A pushrod turns a drone's tail control surface, and this lever passes its force into the surface.
- The servo's arm is 14 mm long and swings 28 degrees each way. The surface must turn through the same angle, without the ratio changing on the way.
- The servo stalls at 1 N m.
- The pushrod's ball joint is held by an M3 screw, parallel to the hinge line.
- The surface is a hollow nylon part, but solid for 5 mm to each side of the lever. It is about 10 mm thick at the hinge and 8 mm thick 18 mm behind it. The first 4 mm behind the hinge line must be left alone.
- The lever stands out of the underside and is fixed for good.
- Outdoors, with vibration. Two per aircraft, 120 a year.

For equal angles throughout the swing, the lever must match the servo's arm: the eye sits 14 mm from the hinge axis and square below it. Arm, rod and lever then form a parallelogram.

The root can't start at the hinge line, so it is set 4 to 18 mm behind it and the lever leans forward to the eye. That 14 mm long root is glued into a slot and reaches 3 mm past the surface's middle, so it stays below the upper face.

At stall the rod pulls with 1 N m / 14 mm = 71 N in mid-travel, and 81 N at the ends of the swing. Where the sloping lever leaves the root it is 8 mm wide, measured square across, and 3 mm thick. With at most 8 mm of leverage the bending stress there stays near 20 MPa, and the ball's 4.5 mm offset to the side adds up to 30, which is still low. The thread sets the thickness: 3 mm gives an M3 screw six turns.

The outline is flat, so it is laser-cut from 6061-T6. The eye is drilled and tapped afterwards, in an end rounded to a 4 mm radius.

The model, in FreeCAD:

```python
"""Horn. x runs aft from the hinge line, y down from the surface's middle."""

import FreeCAD as App
import Part
from FreeCAD import Vector

ARM_L = 14
HORN_T = 3
DOWN = Vector(0, 0, -1)


def holes(shape, places, d, depth, point=False):
    """Drills down from each place in the shape; point leaves the drill's cone."""
    for place in places:
        top = Vector(*place)
        shape = shape.cut(Part.makeCylinder(d / 2, depth, top, DOWN))
        if point:
            shape = shape.cut(Part.makeCone(d / 2, 0, 0.3 * d, top + DOWN * depth, DOWN))
    return shape


HORN_SLOT = (4, 18)  # behind the hinge line

front, rear = HORN_SLOT
points = [(front, -3), (rear, -3), (rear, 6), (3, ARM_L + 2.6), (-3, ARM_L - 2.6), (front, 6)]
outline = Part.makePolygon([Vector(x, y, 0) for x, y in points + points[:1]])
part = Part.Face(outline).extrude(Vector(0, 0, HORN_T))
part = part.fuse(Part.makeCylinder(4, HORN_T, Vector(0, ARM_L, 0))).removeSplitter()
part = holes(part, [(0, ARM_L, HORN_T)], 3, HORN_T)

result = part
Part.show(result)
```
